- Job: fill the height between a cart's side beam and the plate that its swivel castor bolts to, and carry the wheel's load across.
- Beam: rectangular tube 60 mm wide with 4 mm walls and R6 outer corners, in weldable structural steel. Its underside is 265 mm above the floor.
- Castor plate: 110 mm across the beam and 135 mm along it, weldable, with its top at 255 mm.
- Four M8 nuts on 16 mm washers stand on the plate, 75 mm apart across the beam and 105 mm apart along it, centred on the castor's axis, which lies 8 mm behind this part's middle. They must stay free for a spanner.
- Load: 10.4 kN upward from the wheel, which may act up to 68 mm along the beam from this part's middle and, as the castor swivels, up to 60 mm across it.
- Painted with the cart, indoor floors.
- Quantity: 400 a year.

The gap is 265 - 255 = 10 mm, so a piece of 10 mm plate fills it without machining. S355 matches the structural steel on both sides and welds to it.

Across the beam I stop at 48 mm, the flat between the tube's R6 corners. That gives full contact, and the fillet weld has a ledge to sit on.

Along the beam the offset wheel load decides. It tips the joint with 10.4 x 0.068 = 0.71 kN m. The piece is welded to the beam first, all round. At 60 mm length the end welds there answer with a couple of 11.8 kN. The load itself presses 5.2 kN onto each end, so about 6.6 kN of tension remain at one of them. A weld of 4 mm throat and 48 mm length then sees 34 MPa.

The castor plate comes second. It leaves a slot only 10 mm high under the beam, where no torch reaches the ends, so two side welds must hold the plate alone: 4 mm throat, 60 mm long, run round the corners. Their section modulus along the beam is 2 x 4 x 60² / 6 = 4,800 mm³. The tipping gives 147 MPa, and the load's own pressure takes off 22 MPa, which leaves about 126 MPa at the weld's end. A wheel swung about 23° off the beam's line tips the plate sideways too and brings the most, 137 MPa. A fillet weld in S355 bears about 240 MPa at rest, so the joint holds, but neither side weld may be left out or shortened. Each loading of the cart repeats this stress, so look for cracks at the ends of these welds at every service. The nuts stay outside the 48 x 60 mm outline. The blank is laser-cut with R3 corners.

The part in CadQuery (millimetres):

```python
"""Castor spacer."""

import cadquery as cq

BEAM_Z = 265
SIDE_BEAM = (60, 80)
TUBE_R = 6
CASTOR_H = 245
CASTOR_PLATE = (110, 135, 10)


def pad(width, length, radius, height):
    """A plate with round corners."""
    return (
        cq.Workplane("XY")
        .rect(width, length)
        .extrude(height)
        .edges("|Z")
        .fillet(radius)
    )


spacer = pad(SIDE_BEAM[0] - 2 * TUBE_R, 60, 3, BEAM_Z - CASTOR_H - CASTOR_PLATE[2])

result = spacer
```
